This is the barrel of a slim, double-acting air cylinder on a toy digger's arm. Distances run along the cylinder from the centre of its base eye.

- The eye turns on a 4.7 mm axle through the toy's standard hole: 4.9 mm, with a 6.2 mm recess at each mouth. It has 7.08 mm of width to sit in, centred on the cylinder's axis.
- The piston is 6.4 mm long and moves 48 mm. Its faces stand 0.8 mm off the ends. The barrel's mouth may be at most 65 mm from the eye.
- At 2.5 bar, with 1.4 N of seal drag, it must push with at least 3.8 N. Piston and ring are made to suit the bore; the ring goes in through the mouth.
- A second cylinder lies alongside with its axis 8.56 mm away.
- A snap-on cap, made to suit, covers the last 7 mm and must resist 12.5 N: there is no relief valve, and the air can reach about 5 bar before a hose lifts off.
- Two 4 x 2 mm silicone hoses push on from one side, one for each end.
- 40,000 a year.

The neighbour 8.56 mm away keeps the tube slim, and the force sets the smallest bore. A 5.4 mm bore gives 22.9 mm² x 0.25 - 1.4 = 4.3 N. With 1.1 mm walls the tube is 7.6 mm across.

It is one ABS moulding, eye and nipples included. The bore comes off a polished core without draft, so the ring fits equally along the stroke. It runs from 9 to 63.4 mm: the piston plus 48 mm.

The last 2.1 mm widen by 0.12 mm all round, with a chamfer at the mouth. That leads the ring in and eases it past the head port. The ports lie 1.0 mm from the floor and 1.9 mm from the mouth. Each has a 3.2 mm nipple with a 1.3 mm bore.

Two ramped square studs, 0.45 mm high, hold the cap. With 0.3 mm of overlap on each 3.4 mm width they bear on 2 mm², so 12.5 N makes about 6 MPa; ABS yields near 40 MPa. The eye is 7 mm thick, and the stalk behind it is hollowed to a 1.5 mm web to avoid a thick lump.

CAD program (FreeCAD, mm):

```python
"""Slim barrel."""

import FreeCAD as App
import Part
from FreeCAD import Vector
import math

M = 8
BEAM_W = 7.4
BEAM_T = 7.8
HOLE_D, RECESS_D, RECESS_DEPTH = 4.9, 6.2, 0.8
LAND = BEAM_T / 2 - RECESS_DEPTH  # from the middle of a hole to the floor of its recess
DRAFT, WALL = 0.6, 1.5
NIPPLE_D = 3.2
NIPPLE_BORE = 1.3
NIPPLE_L = 6
BORE_D, OUTSIDE, EYE, NECK, CAP, STUD = 5.4, 7.6, 7, 7.5, 9.1, 0.45
FLOOR, STROKE = 9, 48
PISTON_L = 6.4
CAP_SKIRT = 7
STUD_D = 3.4
STUD_BACK = 3.6
PORT_IN = 1
RELIEF = 0.12
RELIEF_L = 2.1
LEAD_IN_L = 0.7
MOUTH_CHAMFER = 0.2
X, Y, Z = Vector(1, 0, 0), Vector(0, 1, 0), Vector(0, 0, 1)


def polygon(points):
    return Part.makePolygon(points + points[:1])


def turned(profile):
    """A solid of revolution about z, from (radius, z) points."""
    face = Part.Face(polygon([Vector(r, 0, z) for r, z in profile]))
    return face.revolve(Vector(0, 0, 0), Z, 360)


def lean(depth):
    return depth * math.tan(math.radians(DRAFT))


def pin_hole():
    """The standard pin hole along z, with a recess at each mouth."""
    r, big, reach = HOLE_D / 2, RECESS_D / 2, BEAM_T / 2 + 0.2
    return turned([(0, -M / 2 - 0.1), (big + lean(1), -M / 2 - 0.1), (big, -LAND), (r + lean(LAND), -LAND), (r, 0),
                   (r + lean(LAND), LAND), (big, LAND), (big + lean(reach - LAND), reach), (0, reach)])


def outline(length, width, z=0):
    """A slot along x from the origin, length between its centres."""
    r = width / 2
    return Part.Wire([
        Part.LineSegment(Vector(0, -r, z), Vector(length, -r, z)).toShape(),
        Part.Arc(Vector(length, -r, z), Vector(length + r, 0, z), Vector(length, r, z)).toShape(),
        Part.LineSegment(Vector(length, r, z), Vector(0, r, z)).toShape(),
        Part.Arc(Vector(0, r, z), Vector(-r, 0, z), Vector(0, -r, z)).toShape(),
    ])


def slab(length, width, height):
    """The outline raised and sunk from the parting plane, with draft both ways."""
    up, down = [
        Part.makeLoft([outline(length, width), outline(length, width - 2 * lean(height), way * height)], True, True)
        for way in (1, -1)
    ]
    return up.fuse(down)


def along_x(shape):
    """Lays a feature's z along +x."""
    return shape.rotated(Vector(0, 0, 0), Y, 90)


def nipple(length=NIPPLE_L):
    return turned([(0, 0), (NIPPLE_D / 2 + lean(length), 0), (NIPPLE_D / 2, length - 0.3), (NIPPLE_D / 2 - 0.2, length), (0, length)])


def rectangle(x0, y0, x1, y1, z):
    return polygon([Vector(x0, y0, z), Vector(x1, y0, z), Vector(x1, y1, z), Vector(x0, y1, z)])


def barrel():
    """The bore comes finished off a polished core, and is parallel for the ring."""
    end = FLOOR + PISTON_L + STROKE
    # Where the base port and the head port lie along the barrel.
    ports = FLOOR + PORT_IN, end - PORT_IN - 0.9
    nipple_tip = CAP / 2 + NIPPLE_L
    start, r, relief = FLOOR - 1.6, BORE_D / 2, BORE_D / 2 + RELIEF

    part = slab(start + 1 - BEAM_W / 2, min(BEAM_W, OUTSIDE - 0.3), EYE / 2)
    tube = along_x(turned([(0, start - 0.4), (OUTSIDE / 2 - 0.5, start), (OUTSIDE / 2, start + 0.5),
                           (OUTSIDE / 2, end - CAP_SKIRT - 0.1), (NECK / 2, end - CAP_SKIRT - 0.1),
                           (NECK / 2, end), (0, end)]))
    nipples = [nipple(nipple_tip).rotated(Vector(0, 0, 0), X, -90).translated(Vector(x, 0, 0)) for x in ports]

    # the two ramped studs that the cap snaps over
    middle, reach = end - STUD_BACK, NECK / 2 + 1
    studs = Part.makeBox(STUD_D, STUD_D, 2 * reach, Vector(middle - STUD_D / 2, -STUD_D / 2, -reach))
    ramps = polygon([Vector(middle + x, -STUD_D, way * (NECK / 2 + rise))
                     for way in (1, -1) for x, rise in ((-2, STUD), (0, STUD), (2, -0.2))[::way]])
    studs = studs.common(Part.Face(ramps).extrude(Vector(0, 2 * STUD_D, 0)))

    for feature in [tube] + nipples + [studs]:
        part = part.fuse(feature).removeSplitter()

    part = part.cut(along_x(turned([(0, FLOOR), (r, FLOOR), (r, end - RELIEF_L - LEAD_IN_L), (relief, end - RELIEF_L),
                                    (relief, end - 2 * MOUTH_CHAMFER), (relief + MOUTH_CHAMFER, end), (0, end)])))

    # the stalk is cored out
    depth = (M - WALL) / 2
    x0, x1, inset = RECESS_D / 2 + 1.1, start - 0.5, lean(depth)
    for way in (1, -1):
        part = part.cut(Part.makeLoft([
            rectangle(x0, -1.9, x1, 1.9, way * M / 2),
            rectangle(x0 + inset, -1.9 + inset, x1 - inset, 1.9 - inset, way * (M / 2 - depth)),
        ], True, True))

    for x in ports:
        part = part.cut(Part.makeCylinder(NIPPLE_BORE / 2, nipple_tip, Vector(x, 0, 0), Y))
    return part.cut(pin_hole()).removeSplitter()


result = barrel()
Part.show(result)
```
